In a spring-applied motor brake, this part is pushed against a lined disc by springs, and pulled 0.15 mm back by a ring magnet to free it.

Radii from the shaft's axis:
- Magnet: inner pole to 21 mm, coil from 21 to 29.5, outer pole beyond.
- Six springs, 7 mm across, at 34.2, from 15° every 60°; together 516 N.
- Three fixed spacers, 7 mm across, at 34.5, at 90°, 210° and 330°. They guide the part and take its torque, 6.1 N m.
- Three screw heads, 7 mm across, at 34.5, at 30°, 150° and 270°.
- A 3.6 mm cable passes at 0° and must stay outside 32.5.
- Friction lining on the other side, from 26 to 30.5.
- A toothed hub of radius 14 turns inside; the housing's bore is 38.7.

Its thickness counts in the air gap. Little play in rotation is wanted. Yearly need: 3,000.

The part is a flat magnetic plate, so it is mild steel, laser cut and then ground on both faces: its thickness sets the gap.

It is 76 mm across with a 29 mm bore, which clears the hub by 0.5 mm. The inner pole then faces 725 mm² of it. All that flux turns outwards through the plate at radius 21, where a thickness of 4.8 mm offers 2π × 21 × 4.8 = 633 mm². A much thinner plate would choke the magnet.

Screws, cable and spacers pass the plate in notches open to the rim. Those for the screws and the cable are 7.6 mm wide. The cable's floor lies at radius 32.5, and the others end just outside the lining.

The three guide notches are milled to 7.12 mm for the 7 mm spacers, because their 0.12 mm of play is felt at the shaft, as 12 minutes of angle. The torque puts about 59 N on each spacer if they share it evenly.

The plate also drops over the spacers when it is turned over. The spacers then stand in 7.6 mm notches, with 0.6 mm of play instead of 0.12, and the screw heads have only 0.06 mm a side in the guide notches, where they can jam the plate and keep the brake from closing. So its rim has a nick 2 mm wide and 1 mm deep at 100°, which lies beside a spacer when the plate is the right way over, and beside a screw when it is not. The nick can't stop a wrong fitting, so the fitter looks for it before the lined disc goes on.

The part in CadQuery (millimetres):

```python
"""Brake armature."""

import cadquery as cq

ARMATURE_T = 4.8
PLATE_D = 76
ARMATURE_BORE = 29
NOTCH_W = 7.6
BRAKE_R = 34.5
BRAKE_SCREW_ANGLES = (30, 150, 270)
SPACER_ANGLES = (90, 210, 330)
SPACER_D = 7
SPACER_PLAY = 0.12
DISC_D = 61
CABLE_NOTCH_R = DISC_D / 2 + 2  # the floor of the cable's notch keeps the cable off the turning disc
NICK_W, NICK_DEPTH, NICK_ANGLE = 2, 1, 100  # beside a spacer when the plate is the right way over
bore = ARMATURE_BORE
thickness = ARMATURE_T
guide_w = SPACER_D + SPACER_PLAY

plate = cq.Workplane("XY").circle(PLATE_D / 2).circle(bore / 2).extrude(thickness)

for angles, radius, width in (
    ((0,), CABLE_NOTCH_R + NOTCH_W / 2, NOTCH_W),
    (BRAKE_SCREW_ANGLES, BRAKE_R, NOTCH_W),
    (SPACER_ANGLES, BRAKE_R, guide_w),
):
    for angle in angles:
        plate = plate.polarArray(radius + 5, angle, 360, 1).slot2D(10 + width, width).cutBlind(thickness)

# nick in the rim
plate = plate.polarArray(PLATE_D / 2, NICK_ANGLE, 360, 1).rect(2 * NICK_DEPTH, NICK_W).cutBlind(thickness)

result = plate
```
